Please design the double gear that passes the drive to a walking toy's output wheel. It turns freely on a fixed 2 mm steel axle between two bosses 8.0 mm apart, each 4.4 mm across. The datum is the first boss's face.

- It is driven by a pinion with 10 teeth, module 0.5, shift +0.3, at 10.5 mm centres, which spans 0.6 mm before the datum to 4.7 mm past it. Ratio 3.2.
- It drives a wheel with 32 teeth, module 0.6, shift -0.3, at 12.6 mm centres, from 3.15 to 7.65 mm. Ratio 3.2. That wheel's hub has a radius of 3.75 mm.

All teeth have a 20 degree pressure angle. With the motor stalled, this gear carries 28.8 mN m. It runs dry, at about 53 rpm. 30,000 a year.

The ratios fix the teeth: a 32-tooth wheel of module 0.5 and a 10-tooth pinion of module 0.6, moulded as one piece in acetal, which runs dry on steel.

The pinion is the weak point. At stall it carries 28.8/3 = 9.6 N over 4.5 mm of mesh, about 14 MPa at the root with a form factor of 0.25. Acetal bears nearly five times that. The roots are rounded.

The wheel is 2.2 mm wide, so it ends before the output wheel begins. Its tip radius of 8.4 mm passes the output hub with 12.6 - 8.4 - 3.75 = 0.45 mm to spare. The gear is 7.5 mm long, which leaves 0.5 mm of end play, and its bore is 2.15 mm.

A ring 0.5 mm deep is sunk in the wheel's face. The gates lie there, outside the 4.4 mm boss that the face runs against.

The model, in build123d:

```python
"""Third gear. The wheel's face is on z = 0, which lies 0.25 mm past the first boss's face when the end play is shared equally; +z runs to the second boss."""

import functools
import math
from build123d import *

RIGHT, LEFT = -1, 1
SIDES = (RIGHT, LEFT)
LEAD_IN = 0.3
BORE_PLAY = 0.15
MODULE, OUTPUT_MODULE, PINION_Z, WHEEL_Z, SHIFT = 0.5, 0.6, 10, 32, 0.3
PRESSURE_ANGLE, DEDENDUM, ROOT_FILLET, BACKLASH = 20, 1.35, 0.3, 0.08
ADDENDA = {PINION_Z: 1, WHEEL_Z: 1.1}  # long teeth stay in mesh when the load takes up the bores' play
WHEEL_W = 2.2
GEAR_L = 7.5
WEB_R, WEB_DEPTH = (2.8, 6), 0.5  # the gates lie sunk in the webs, clear of all that runs
PIN_D = 2


def polar(length, angle, start=(0, 0)):
    return start[0] + length * math.cos(math.radians(angle)), start[1] + length * math.sin(math.radians(angle))


def turned(profile):
    """A solid of revolution about z, from points (radius, z)."""
    with BuildPart(mode=Mode.PRIVATE) as solid:
        with BuildSketch(Plane.XZ):
            with BuildLine():
                Polyline(*profile, close=True)
            make_face()
        revolve(axis=Axis.Z)
    return solid.part


@functools.cache
def teeth(module, count):
    """An involute spur gear's outline with rounded roots, and a tooth on +x."""
    pitch, pressure, shift = module * count / 2, math.radians(PRESSURE_ANGLE), SHIFT if count == PINION_Z else -SHIFT
    base, tip, root = pitch * math.cos(pressure), pitch + module * (ADDENDA[count] + shift), pitch - module * (DEDENDUM - shift)
    thickness = module * (math.pi / 2 + 2 * shift * math.tan(pressure)) - BACKLASH / 2

    def half(radius):
        roll = math.acos(min(base / radius, 1))
        return math.degrees(thickness / (2 * pitch) + math.tan(pressure) - pressure - math.tan(roll) + roll)

    radii = [base + (tip - base) * f for f in (0, 0.12, 0.35, 0.65, 1)]
    with BuildSketch(mode=Mode.PRIVATE) as tooth:
        with BuildLine():
            for way in SIDES:
                Line(polar(root / 2, way * half(base)), polar(base, way * half(base)))
                Spline(*[polar(r, way * half(r)) for r in radii])
            ThreePointArc(polar(tip, -half(tip)), (tip, 0), polar(tip, half(tip)))
            Line(polar(root / 2, -half(base)), polar(root / 2, half(base)))
        make_face()
    with BuildSketch(mode=Mode.PRIVATE) as outline:
        Circle(root)
        with PolarLocations(0, count):
            add(tooth.sketch)
        fillet([v for v in outline.vertices() if math.isclose(math.hypot(v.X, v.Y), root, abs_tol=1e-4)], ROOT_FILLET * module)
    return outline.sketch


def lead_in(d, size=LEAD_IN):
    """The cone that eases a hole's mouth on z = 0, the hole running to +z."""
    return turned([(0, 0), (d / 2 + size, 0), (d / 2 - 0.1, size + 0.1), (0, size + 0.1)])


def web_recess(radii, depth):
    """The ring that thins a wheel's web, from its face on z = 0 toward +z."""
    inner, outer = radii
    return turned([(inner, 0), (outer, 0), (outer - depth / 3, depth), (inner + depth / 3, depth)])


pinion_module = OUTPUT_MODULE

with BuildPart(mode=Mode.PRIVATE) as gear:
    extrude(teeth(MODULE, WHEEL_Z), WHEEL_W, dir=(0, 0, 1))
    extrude(teeth(pinion_module, PINION_Z), GEAR_L, dir=(0, 0, 1))
    Hole((PIN_D + BORE_PLAY) / 2)
    add(lead_in(PIN_D + BORE_PLAY), mode=Mode.SUBTRACT)
    add(web_recess(WEB_R, WEB_DEPTH), mode=Mode.SUBTRACT)

result = gear.part
```
